Six posts hold the top deck of a quadcopter 25 mm above its floor, so the yearly need is 12,000. An M3 screw enters each end on the axis, reaching 6 mm in from above and up to 7 mm from below, and is tightened to about 1 kN. In flight the deck pulls or pushes with about 70 N in all, shared among the posts. A printed antenna holder slips over the rear pair; its sleeves are 8 mm outside and need at least 1 mm of wall.

Screw tension loads this post far more than flight does. With a 5 mm outside diameter, the wall round an M3 thread has an area of π/4 × (5² − 3²) = 12.6 mm², so 1 kN gives 80 MPa. That is small for 7075-T6, and 5 mm leaves the holder's sleeves 1.5 mm of wall before clearance.

The post is turned from bar to 25 mm long, with both ends alike so that it can't be fitted upside down. Each thread is 8.5 mm deep, 1.5 mm more than the longest screw needs. The tapping holes go 11 mm deep and leave about 2 mm of solid metal between their points. A 0.2 mm chamfer breaks each outer edge, so the post starts easily into the holder.

The model, in build123d:

```python
"""Standoff."""

import math
from build123d import *

M2, M3, M5 = 2, 3, 5
PITCH = {M2: 0.4, M3: 0.5, M5: 0.8}
DRILL_POINT = 0.18  # height of a 140 degree point, in diameters
STANDOFF_L = 25
STANDOFF_D, STANDOFF_CHAMFER, STANDOFF_THREAD, STANDOFF_DRILLED = 5, 0.2, 8.5, 11


def outline(corners, radius=0):
    """A polygon with round corners; a corner (x, y, r) has a radius of its own."""
    points, edges, ends = [Vector(c[:2]) for c in corners], [], []
    for k, corner in enumerate(corners):
        here, r = points[k], corner[2] if len(corner) > 2 else radius
        back, on = (points[k - 1] - here).normalized(), (points[(k + 1) % len(points)] - here).normalized()
        half = math.radians(back.get_angle(on)) / 2
        ends.append((here + back * (r / math.tan(half)), here + on * (r / math.tan(half))) if r else (here, here))
        if r:
            edges.append(Edge.make_three_point_arc(ends[k][0], here + (back + on).normalized() * (r / math.sin(half) - r), ends[k][1]))
    edges += [Edge.make_line(ends[k - 1][1], ends[k][0]) for k in range(len(ends)) if (ends[k - 1][1] - ends[k][0]).length > 1e-6]
    with BuildSketch() as shape:
        make_face(edges)
    return shape.sketch


def turned(profile):
    """The section of a round piece, (radius, z), ready to revolve about z."""
    return Plane.XZ * outline(profile)


def tapped_bore(thread, drilled):
    """An M3 blind hole, (radius, depth) from its mouth to the drill's point."""
    core = M3 - PITCH[M3]
    return [(M3 / 2 + 0.1, 0), (M3 / 2, 0.1), (M3 / 2, thread), (core / 2, thread), (core / 2, drilled), (0, drilled + DRILL_POINT * core)]


def standoff_section(length):
    end = [*reversed(tapped_bore(STANDOFF_THREAD, STANDOFF_DRILLED)), (STANDOFF_D / 2 - STANDOFF_CHAMFER, 0), (STANDOFF_D / 2, STANDOFF_CHAMFER)]
    return turned([*end, *[(r, length - z) for r, z in reversed(end)]])


with BuildPart() as standoff:
    revolve(standoff_section(STANDOFF_L), Axis.Z)

result = standoff.part
```
